Inside the chest of a small robot, a 120 g battery pack must stay put while the robot leans and walks, and must not drop out when the chest plate is taken off. Measured forward from the ends of two pillars tapped M3, 80 mm apart at the pack's mid-height, the pack lies from 5.5 to 23 mm, is 87.5 mm wide and 30 mm high, and is pressed by the chest plate at 23 mm against a foam pad 72 mm wide and 6 mm thick, squeezed to 4 mm. A cap on top of the pack, 22 to 46 mm to the right of centre, begins 11.25 mm forward; the trunk is 95 mm wide and leans back 18 degrees when the robot stands, and 20 robots are built a year.

The chest plate already holds the pack from the front, so the carrier only has to back it and stop it sliding. A shallow tray does that: 1.5 mm 5052, laser-cut, with four walls folded up and the corners left open for folding.

It is 93 by 34 mm outside, which leaves the pack 2.5 mm of play across and 1 mm in height. The lower and side walls are 16 mm deep. That is past the pack's middle, at 14.25 mm. With the chest open the foam can push the middle out to 16.25 mm, but the trunk leans back 18 degrees, so the pack still stands on the lower wall. The upper wall is only 10 mm and clears the pack's cap by 1.25 mm.

Two 3.4 mm holes, 80 mm apart, take the M3 screws into the pillars. Their heads lie just outside the 72 mm pad, in the gap that the foam makes.

CAD program (OpenSCAD, mm):

```openscad
// Battery carrier, lying on its back: z runs forward from the pillars' ends, and y up from the pack's mid-height.

$fn = 96;

THIN = 1.5;
M3_CLEAR = 3.4;
PAD_W = 72;
// only the upper lip is short
CARRIER_W = 93;
CARRIER_H = 34;
CARRIER_DEPTH = 16;
CARRIER_LIP = 10;
POST_X = 40;
POSTS = [[-POST_X, 0], [POST_X, 0]];
CORNER_R = 2;
eps = 0.01;

// Section of bent sheet: a floor from just past the middle out to reach, then a wall up to height
module bent_section(t, reach, height) {
    difference() {
        hull() {
            translate([-t, 0]) square([t, height]);
            translate([reach - 2 * t, 2 * t]) circle(2 * t);
            translate([reach - t, height - t]) square(t);
        }
        hull() {
            translate([-t - eps, t]) square([t, height - t + eps]);
            translate([reach - 2 * t, 2 * t]) circle(t);
            translate([reach - 2 * t, height]) square([t, eps]);
        }
    }
}

// Face of a wall, with its two free corners rounded
module wall_outline(width, height) {
    hull() {
        translate([-width / 2, -eps]) square([width, 1]);
        for (side = [-1, 1])
            translate([side * (width / 2 - CORNER_R), height - CORNER_R]) circle(CORNER_R);
    }
}

// Half of a bent sheet, with its wall on the +x side
module flange(reach, height, width) {
    intersection() {
        rotate([90, 0, 0])
            linear_extrude(width + 2 * eps, center = true)
                bent_section(THIN, reach, height + eps);
        translate([-THIN - eps, 0, 0])
            rotate([90, 0, 90])
                linear_extrude(reach + THIN + 2 * eps)
                    wall_outline(width, height);
    }
}

module holes(d, spots, depth) {
    for (spot = spots)
        translate([spot[0], spot[1], -eps])
            cylinder(d = d, h = depth + 2 * eps);
}

// A tray that the chest plate closes; with the plate off, the pack stands on its lower wall
x = CARRIER_W / 2;
y = CARRIER_H / 2;
notch = 3 * THIN;

difference() {
    union() {
        for (turn = [0, 180])
            rotate([0, 0, turn]) flange(x, CARRIER_DEPTH, 2 * (y - notch));
        rotate([0, 0, -90]) flange(y, CARRIER_DEPTH, PAD_W);
        rotate([0, 0, 90]) flange(y, CARRIER_LIP, PAD_W);
    }
    holes(M3_CLEAR, POSTS, THIN);
}
```
